Air leaves the chamber of an air shower near the floor through this lift-off wall panel, 6.4 m³/min through each. Its bay is 720 mm wide and 537 mm high; take the middle of the bay as datum. A coarse filter of 595 x 220 mm, with a 12 mm rim, hangs on the back of the panel, centred 108.5 mm below the datum. A quarter-turn latch with an M22 body and two upright flats 20 mm apart goes through 182.5 mm above it and must not turn in the panel. Hangers, filter rails and a stiffener are welded on behind. Fingers must stay out. Staff wipe it with isopropanol and lift it off monthly; 600 a year.

The open area should cover the filter's media and nothing else. The rim leaves 571 x 196 mm, and three rows of 40 upright slots fill 552 x 178 mm of it.

Each slot is 54 x 6 mm with round ends, narrow enough to stop a finger. Together they open 120 × 316 = 38,000 mm², so the air passes at 0.107 / 0.038 = 2.8 m/s, a dynamic pressure of only 0.6 × 2.8² = 5 Pa. Bars of 8 mm remain between slots and between rows.

The latch hole is a 22.3 mm circle cut off by flats 20.3 mm apart, which hold the latch body against the turning knob.

The panel is 718 x 535 mm, 1 mm clear all round. It is stainless 304, 1.2 mm thick and flat. One laser program cuts outline, slots and latch hole, so changing the slot pattern needs no new tool.

The part in build123d (millimetres):

```python
"""Return grille."""

from functools import reduce
from itertools import product as combinations
from operator import mul
from build123d import *

FLOOR = 30
PANEL_T = 1.2
CLEAR = {3: 3.4, 4: 4.5, 5: 5.5, 6: 6.6, 10: 11}  # clearance holes
BAY = 360
PANEL_GAP = 1
LOW_SEAM = 567
PANEL_W = 2 * (BAY - PANEL_GAP)
GRILLE = (FLOOR + PANEL_GAP, LOW_SEAM - PANEL_GAP)
LATCH_Z = 481
LATCH_D = 22
LATCH_FLATS = 20
PREFILTER_Z = 190
SLOT, SLOT_PITCH, SLOT_COUNT = (54, 6), (14, 62), (40, 3)  # return slots
UNIT_PLAY = 0.3


def spots(points, z=0):
    return [Pos(x, y, z) for x, y in points]


def places(*levels):
    """Every chain of one location from each level; a level is a location or a list of them."""
    return [reduce(mul, chain) for chain in combinations(*(v if isinstance(v, list) else [v] for v in levels))]


SAME = Pos()
CUT = Mode.SUBTRACT


def holes(frame, points, d, depth=4):
    """Round holes at points of a frame, reaching depth to either side of it."""
    with Locations(*places(frame, spots(points))):
        Cylinder(d / 2, 2 * depth, mode=CUT)


def flat(size, t, radius, points=(), d=0):
    """A flat plate with round corners and like holes."""
    with BuildPart() as plate:
        with BuildSketch():
            RectangleRounded(*size, radius)
        extrude(amount=t)
        if points:
            holes(SAME, points, d, t)
    return plate.part


def middle(span):
    return sum(span) / 2


def on_panel(span, points):
    return [(y, z - middle(span)) for y, z, *_ in points]


def panel(span, screws=()):
    return flat((PANEL_W, span[1] - span[0]), PANEL_T, 2, on_panel(span, screws), CLEAR[5])


def latch_section(play=0):
    """Two flats keep the latch from turning in the grille."""
    with BuildSketch() as section:
        Circle((LATCH_D + play) / 2)
        Rectangle(LATCH_FLATS + play, 2 * LATCH_D, mode=Mode.INTERSECT)
    return section.sketch


with BuildPart() as sheet:
    add(panel(GRILLE))
    with BuildSketch():
        with Locations((0, PREFILTER_Z - middle(GRILLE))), GridLocations(*SLOT_PITCH, *SLOT_COUNT):
            SlotOverall(*SLOT, rotation=90)
        with Locations((0, LATCH_Z - middle(GRILLE))):
            add(latch_section(UNIT_PLAY))
    extrude(amount=PANEL_T, mode=CUT)

result = sheet.part
```
